- Upper of two plates that hold six arm clamps in the hub of a spraying drone. Datum: hub centre; arms at 30°, 90° and so on every 60°.
- Each clamp takes four M4 bolts from above, at radii 94 and 132 mm along the arm and 23 mm to each side of it.
- At radius 113 on each arm an M3 screw is driven from above after the plate is on. Its 5.5 mm head stands 1 mm above the clamp.
- A 116 mm round circuit board lies below the centre. Its plugs and lugs are fitted from above.
- Canopy: six M3 screws at radius 132, at 0°, 60° and so on. Equipment deck: four M3 at (±49, ±49). All are driven from above with no access to the underside.
- Room: 146 mm from the centre toward each arm, 154 mm between arms.
- Worst load: 65 N m from each arm, shared with the lower plate 46.5 mm away between mid-planes.
- Outdoors, damp. 2,000 a year.

Each arm's 65 N m becomes a push of 65 / 0.0465 = 1,400 N in the plane of this plate. Spread over four M4 bolts in 2.5 mm sheet, that is 35 MPa of bearing pressure, so 2.5 mm of 6061-T6 is enough. The part is flat with many openings, which suits laser cutting; anodising follows.

The outline is 144 mm from the centre to each arm side and 141 mm between arms. A central opening 120 mm across flats clears the 116 mm board, so its plugs can be reached.

A 40 x 16 mm slot over each clamp, between its bolts, clears the proud screw head and lets the key in. Six more windows between the arms save weight, leaving about 8 mm of metal before the canopy holes.

The clamp holes are 4.5 mm. The canopy and deck holes are 4.2 mm for M3 press nuts, since nobody can hold a nut underneath.

The part in FreeCAD (millimetres):

```python
"""Top plate."""

import math
import FreeCAD as App
import Part
from FreeCAD import Vector

ARM_ANGLES = (30, 90, 150, 210, 270, 330)
CLEAR = {3: 3.4, 4: 4.5, 5: 5.5, 6: 6.6}
PLATE = 2.5
PLATE_ARM = 144
PLATE_CORNER = 8
WELL_R = 60
CLAMP_R = 113
CLAMP_BOLTS = [(x, y) for x in (-19, 19) for y in (-23, 23)]
CLAMP_WINDOW = (40, 16)
BAY_WINDOW = [(84, 11), (122, 30)]
CLINCH = {3: (4.2, 6.3, 1.5), 4: (5.4, 7.9, 2)}  # self-clinching nuts: hole, body, height
CANOPY_SCREWS = [
    (132 * math.cos(math.radians(a)), 132 * math.sin(math.radians(a))) for a in range(0, 360, 60)
]
DECK_SCREWS = [(x, y) for x in (-49, 49) for y in (-49, 49)]
Z = Vector(0, 0, 1)


def both_sides(half):
    """An outline from its half at +y."""
    return [(x, -y) for x, y in half] + half[::-1]


def rounded_prism(outline, corner):
    """The outline, as thick as the plate, with its upright edges rounded."""
    points = [Vector(x, y, 0) for x, y in outline]
    prism = Part.Face(Part.makePolygon(points + points[:1])).extrude(Z * PLATE)
    upright = [e for e in prism.Edges if e.BoundBox.ZLength > PLATE / 2]
    return prism.makeFillet(corner, upright)


def hub_plan(to_arm, to_bay):
    """Twelve sides: one across each arm and one across each bay between two arms."""
    outline = []
    for i in range(12):
        a = math.radians(30 * i)
        here, after = (to_arm, to_bay) if i % 2 else (to_bay, to_arm)
        along = (after - here * math.cos(math.radians(30))) / math.sin(math.radians(30))
        outline.append((
            here * math.cos(a) - along * math.sin(a),
            here * math.sin(a) + along * math.cos(a),
        ))
    return outline


def at_each_arm(spots):
    points = [App.Rotation(Z, a).multVec(Vector(CLAMP_R + x, y, 0)) for a in ARM_ANGLES for x, y in spots]
    return [(p.x, p.y) for p in points]


CLAMP_HOLES = at_each_arm(CLAMP_BOLTS)

window = rounded_prism(both_sides(BAY_WINDOW), 6)

# clamp window, its length along the arm
length, width = CLAMP_WINDOW
r = width / 2
x0 = CLAMP_R - length / 2
x1 = CLAMP_R + length / 2
slot_wire = Part.Wire([
    Part.LineSegment(Vector(x0 + r, -r, 0), Vector(x1 - r, -r, 0)).toShape(),
    Part.Arc(Vector(x1 - r, -r, 0), Vector(x1, 0, 0), Vector(x1 - r, r, 0)).toShape(),
    Part.LineSegment(Vector(x1 - r, r, 0), Vector(x0 + r, r, 0)).toShape(),
    Part.Arc(Vector(x0 + r, r, 0), Vector(x0, 0, 0), Vector(x0 + r, -r, 0)).toShape(),
])
slot = Part.Face(slot_wire).extrude(Z * PLATE)

cuts = [rounded_prism(hub_plan(WELL_R, WELL_R), PLATE_CORNER)]
for a in ARM_ANGLES:
    cuts.append(slot.rotated(Vector(), Z, a))
    cuts.append(window.rotated(Vector(), Z, a - ARM_ANGLES[0]))
for spots, d in ((CLAMP_HOLES, CLEAR[4]), (CANOPY_SCREWS + DECK_SCREWS, CLINCH[3][0])):
    for x, y in spots:
        cuts.append(Part.makeCylinder(d / 2, PLATE, Vector(x, y, 0)))

result = rounded_prism(hub_plan(PLATE_ARM, PLATE_ARM - 3), PLATE_CORNER).cut(cuts)
Part.show(result)
```
